This piece is the rear half of a toy robot's hollow head. Heights are from the chin, on the neck's axis.

- It meets the front half on the upright plane through that axis and continues its round outline: radius 21.5 mm at the chin, 25 to 25.8 at the brow (24 to 34 high), top at 52. Four 4 mm crests continue over the skull, 9 and 17.5 mm either side of the middle.
- The front half has two 5 mm bosses, 11 mm either side and 8 high. They stand 0.9 mm past the plane and are bored 2.1.
- The trunk's rim is about 1.6 mm thick and lies between 3.2 and 5.5 mm below the chin. Only its rear half, which begins 2 mm behind the axis, grips the neck, with an 18.2 mm hole; the front half has a 22.2 mm opening, which lets the neck in from above. At the rear a key 6 wide and 2.4 high, centred 5.2 below the chin, reaches to 6.5 mm from the axis. The head must not turn.
- Each ear has a peg 4.2 high, centred 20 high, which reaches 4.5 mm behind the plane.
- Two lamp wires come up the neck.
- A child may lift the toy by its head: 5.5 N.
- 100,000 a year, indoors, glossy.

A glossy half shell at this volume is an injection moulding in ABS, with 1.6 mm walls, 1.3 to 1.5 beside the brow and in the crests, but for the neck, which is 3.5 mm through above its groove, where sink marks are out of sight. Splitting on the neck's axis lets the brow, the crests and the grooved neck all pull off rearward without slides.

The neck is half of a 22 mm peg with an 18 mm groove. When the toy hangs by its head, the key catches the lower edge of its slot, where it has 0.15 mm of play, before the groove's lower shoulder reaches the trunk's rim. That edge has about 6 × 1.5 = 9 mm², so 5.5 N is 0.6 MPa; even three times as much, as the head tips, is no load for ABS. A 15 mm bore passes the wires. A slot 6.3 mm wide through the groove's rear wall takes the key.

Two tubes run back from the joint to the skin. Each has a 5.1 mm socket for the front half's boss, which locates the halves, and a seat 2.5 mm behind the joint for the head of a 2.6 mm tapping screw. The 5.3 mm well behind it admits the driver.

The ears' windows are open at the joint and their flanks lean 3°, so that the mould's halves can shut there without scuffing.

The crests and the brow are hollowed from inside, to keep sink marks off the glossy face. Solid crests would be 4.3 mm through at the joint in the inner pair and 2.9 in the outer, and over a plain room the brow would be up to 2.8 mm. A groove up the inside of each crest, 1 mm wide at its top, follows the crest and its round end 1.4 mm under the surface. Between 25.5 and 32.5 high the room widens to 1.6 mm under the brow's face. The core that forms both draws out forward, without slides.

The part in CadQuery (millimetres):

```python
"""Helmet back."""

import math
import cadquery as cq

HEAD_Z = 85
WALL = 1.6
PIN_DRAFT = 0.6
SHUT_OFF = 3
PLAY = 0.1  # a side, between pieces that nest
GLUE = 0.05  # under trim
LEAD_IN = 0.2
SPIGOT, SEAT = 1, 2.5  # a boss enters its mate; the screw's head bears this far behind the joint
BIG = dict(d=2.6, length=8, head=4.9, high=2.2, pilot=2.1, boss=5, well=5.3, tube=7.7)  # tapping screw 2.6 x 8


def tan(angle):
    return math.tan(math.radians(angle))


def polar(radius, angle, centre=(0, 0)):
    return centre[0] + radius * math.cos(math.radians(angle)), centre[1] + radius * math.sin(math.radians(angle))


def outline(points):
    """A closed profile through corners (u, v) or (u, v, radius)."""
    sketch = cq.Sketch().polygon([p[:2] for p in (*points, points[0])])
    for u, v, radius in [p for p in points if len(p) == 3]:
        sketch = sketch.vertices(cq.selectors.NearestToPointSelector((u, v, 0))).fillet(radius).reset()
    return sketch


def lathe(profile, plane="XZ", at=(0, 0, 0), arc=360):
    """A profile of (radius, height) corners, turned about the plane's upright axis."""
    return cq.Workplane(plane, origin=at).placeSketch(outline(profile)).revolve(arc, (0, 0, 0), (0, 1, 0), clean=False)


def tube(at, reach, screw):
    """The wall round a screw's well, from the joint out to reach."""
    r = screw["tube"] / 2
    return lathe([(0, 0), (r, 0), (r + reach * tan(PIN_DRAFT), reach), (0, reach)], "XY", (at[0], 0, at[1]))


def well(at, reach, screw):
    """The well for the head and driver, the clearance hole, and the socket for the mating boss."""
    clear, socket, seat = screw["d"] / 2 + PLAY, screw["boss"] / 2 + PLAY / 2, screw["well"] / 2
    profile = [(0, -0.1), (socket + LEAD_IN + 0.1, -0.1), (socket, LEAD_IN), (socket, SPIGOT - PLAY), (clear, SPIGOT - PLAY),
               (clear, SEAT), (seat, SEAT), (seat + reach * tan(PIN_DRAFT), reach), (0, reach)]
    return lathe(profile, "XY", (at[0], 0, at[1]))


NECK_D, NECK_GROOVE, NECK_KEY = 22, 18, (-3, 3, 78.6, 81)
JAW_R, CHEEK_R, BROW_R, SKULL_R = 21.5, 24, 25.8, 24.2
BROW_Z, CROWN_Z = (24, 34), 52
CRESTS = [(9, 22.6, 44), (17.5, 17.6, 42)]  # x, radius about the skull's centre, and the angle from upright at which each rib ends
CREST_Z, CREST_D, CREST_WALL = 29.5, 4, 1.4  # the crests are hollow, so that they don't sink
HEAD_SCREWS = [(11, 8), (-11, 8)]
EAR_PEG_Y, EAR_PEG_Z, EAR_PEG_HALF = (-1.5, 0, 4.5), 20, 2.1
EAR_PEG = [(y, EAR_PEG_Z - s * (EAR_PEG_HALF - abs(y) * tan(SHUT_OFF))) for s in (1, -1) for y in EAR_PEG_Y[::s]]


def helmet_profile(inset=0.0):
    w, (low, high) = inset, BROW_Z
    brow = [(CHEEK_R, low), (BROW_R - 0.8, low + 0.1), (BROW_R, high), (SKULL_R, high + 0.2)]
    if inset:  # the room widens behind the brow, to leave it no thicker than the walls
        brow = [(CHEEK_R - w + 0.3, low + 1.4), (BROW_R - w - 0.7, low + 1.5), (BROW_R - w - 0.1, high - 1.5), (CHEEK_R - w + 0.6, high - 1.4)]
    return [(0, w - 0.8), (JAW_R - w, w + 0.9), (CHEEK_R - w, 15, 20), *brow, (SKULL_R - 1.5 - w, CROWN_Z - 2.5 - w, 16.5 - w), (2.5, CROWN_Z + 0.25 - w),
            (0, CROWN_Z + 0.25 - w)]


def helmet_body(inset=0.0):
    over = 3 * (inset > 0)
    return lathe(helmet_profile(inset), arc=180 + 2 * over).rotate((0, 0, 0), (0, 0, 1), -over)


def neck_peg():
    """The grooved peg by which the trunk holds the head."""
    r, groove = NECK_D / 2, NECK_GROOVE / 2
    profile = [(0, 1), (r, 1), (r, -2.5), (groove, -2.7), (groove, -6.9), (r, -7.1), (r, -8.4), (0, -8.75)]
    return lathe(profile, arc=180)


def crests(inset=0.0):
    """Ribs over the skull from front to back, with round ends; with inset, the grooves that hollow them, which run out past the parting."""
    ribs, half, over = [], CREST_D / 2 - inset, 3 * (inset > 0)
    for x, radius, end in CRESTS:
        for s in (1, -1):
            profile = [(s * x - half - 0.5, radius - 6), (s * x - half + 0.1, radius + half, half - 0.3), (s * x + half - 0.1, radius + half, half - 0.3),
                       (s * x + half + 0.5, radius - 6)]
            ribs.append(
                cq.Workplane("XZ", origin=(0, 0, CREST_Z))
                .placeSketch(outline(profile))
                .revolve(end + over, (0, 0, 0), (-1, 0, 0), clean=False)
                .rotate((0, 0, CREST_Z), (1, 0, CREST_Z), over)
            )
            nose = polar(radius, 90 - end, (0, CREST_Z))
            ribs.append(lathe([(0, -6), (half + 0.2, -6), (half + 0.1, half, half - 0.1), (0, half)], "XY", (s * x, *nose)))
    return ribs


def helmet_notches():
    return [
        cq.Workplane("XY", origin=(0, 0, -12)).circle(15 / 2).extrude(15),
        cq.Workplane("YZ").polyline(EAR_PEG).close().offset2D(GLUE, "intersection").extrude(30, both=True),
    ]


def neck_key(gap):
    u0, u1, v0, v1 = NECK_KEY
    return (
        cq.Workplane("XY")
        .box(u1 - u0 + 2 * gap, 7, v1 - v0 + 2 * gap, centered=(True, False, True))
        .translate(((u0 + u1) / 2, 5, (v0 + v1) / 2 - HEAD_Z))
    )


helmet = helmet_body().union(neck_peg(), clean=False)
for rib in crests():
    helmet = helmet.union(rib, clean=False)

room = helmet_body(WALL)
for at in HEAD_SCREWS:
    room = room.cut(tube(at, 30, BIG), clean=False)
helmet = helmet.cut(room, clean=False)

for groove in crests(CREST_WALL):
    helmet = helmet.cut(groove, clean=False)
for notch in [*helmet_notches(), *[well(at, 26, BIG) for at in HEAD_SCREWS], neck_key(1.5 * PLAY)]:
    helmet = helmet.cut(notch, clean=False)

result = helmet
```
